The lid of a parts washer is held up by a spring stay. This part is the stay's anchor on the lid.

Datum: the centre line of the lid's stiffener, a hat-shaped rib with a crown 44 mm wide in 0.8 mm steel, running along the lid.

- The stay's pin is 5 mm thick and lies parallel to the rib. Its axis is 12.0 mm off the crown and 13.3 mm from the centre line, towards the lid's front.
- The stay's end is 16 mm wide and turns on the pin as the lid moves through 60°.
- The stay pushes with 90 N when the lid is open and 177 N when it is shut.
- The joint to the rib is permanent, and must stay on the crown.
- Wet air from the cleaner; painted with the lid.
- 4,000 a year.

The pin should be held on both sides of the stay, so the part is a U: a base on the crown and two ears. The ears stand 17 mm apart, which gives the 16 mm stay about 0.5 mm each side for paint and swing.

I cut it by laser from 1.52 mm DC01 and bend it. Each ear takes 177 / 2 = 89 N, and the 5 mm pin bears on it with 89 / (5 x 1.52) = 12 MPa, so the gauge is ample.

The pin hole is 5.4 mm, with 4.3 mm of metal between it and the ear's top and front edges. Since the pin sits 13.3 mm off centre, the base reaches 20 mm to the front but 17 mm to the back. It thus spreads the load over 37 mm of thin rib and still lies on the crown. The ears slope down towards the back, where nothing loads them.

The part in build123d (millimetres):

```python
"""Lid bracket."""

from math import atan2, degrees
from build123d import *

GA22 = 0.76
GA18 = 1.21
GA16 = 1.52
PIN_HOLE = 5.4
TANK_W = 450
TANK_H = 199
TANK_Z = 648
RIM = 16.5
LIP_RADIUS = 2
RIM_Z = TANK_Z + TANK_H
LID_Y = -5
LID_OPEN = 60
LID_H = 16
LID_GAP = GA18 + 0.2
RIB_H = 14
KNUCKLE_BORE = 4.3
KNUCKLE_R = KNUCKLE_BORE / 2 + GA18
HINGE = (0, 248.5, RIM_Z + KNUCKLE_R)
STAY_FOOT, STAY_LEAN = (0, 193, 838), 26
LID_PIN = (24, 252)
EAR_R = 7
LID_BRACKET_GAP = 17
LID_BRACKET_W = 34


def strip(points, t, radius=None):
    """Section of folded sheet about its middle line; the inside radius is one thickness unless given."""
    with BuildLine() as middle:
        FilletPolyline(*points, radius=(radius or t) + t / 2) if len(points) > 2 else Line(*points)
    with BuildSketch() as section:
        for edge in middle.edges():
            left, right = ([round(edge @ u + (edge % u).rotate(Axis.Z, turn) * t / 2, 5) for u in (0, 0.5, 1)] for turn in (90, -90))
            with BuildLine():
                for side in (left, right):
                    Line(side[0], side[2]) if edge.geom_type == GeomType.LINE else ThreePointArc(*side)
                Line(left[0], right[0])
                Line(left[2], right[2])
            make_face()
    return section.sketch


def fold(plane, points, t, length, radius=None):
    """A folded section on a plane, run out evenly to both sides."""
    with BuildPart() as folded:
        with BuildSketch(plane):
            add(strip(points, t, radius))
        extrude(amount=length / 2, both=True)
    return folded.part


def trough(plane, width, height, t, length):
    """A U of these outside sizes with its back on the origin; a negative height hangs down."""
    x, y = (width - t) / 2, t / 2 if height > 0 else -t / 2
    return fold(plane, [(-x, height), (-x, y), (x, y), (x, height)], t, length)


def clevis(gap, outline, pin):
    """A U bracket, back on z = 0, whose ears have this outline in y and z, rounded at its last two corners."""
    with BuildPart() as bracket:
        add(trough(Plane.XZ, gap + 2 * GA16, pin[1] + EAR_R, GA16, 200))
        with BuildSketch(Plane.YZ) as ear:
            Polygon(*outline, align=None)
            fillet(ear.vertices().group_by(Axis.Y)[-1], EAR_R - 1)
            with Locations(pin):
                Circle(PIN_HOLE / 2, mode=Mode.SUBTRACT)
        extrude(amount=gap, both=True, mode=Mode.INTERSECT)
    return bracket.part


LID_SWING = LID_OPEN + degrees(atan2(LID_GAP, HINGE[1] + TANK_W / 2 + RIM - LIP_RADIUS))  # down to the rim
OPENED, SHUT = (Location(HINGE, (turn, 0, 0)) * Pos(HINGE).inverse() for turn in (-LID_OPEN, LID_SWING))
LID = OPENED * Location((0, LID_Y, RIM_Z + LID_GAP + LID_H), (0, 180, 0))
LID_BRACKET = LID * Pos(0, 0, GA22 + RIB_H)
STAY = Location(STAY_FOOT, (STAY_LEAN, 0, 0))

_, y, z = (LID_BRACKET.inverse() * STAY * Pos(0, *LID_PIN)).position
half, root = LID_BRACKET_W / 2, 5

result = clevis(LID_BRACKET_GAP, [(y - EAR_R, 0), (half, 0), (half, root), (y + EAR_R, z + EAR_R), (y - EAR_R, z + EAR_R)], (y, z))
```
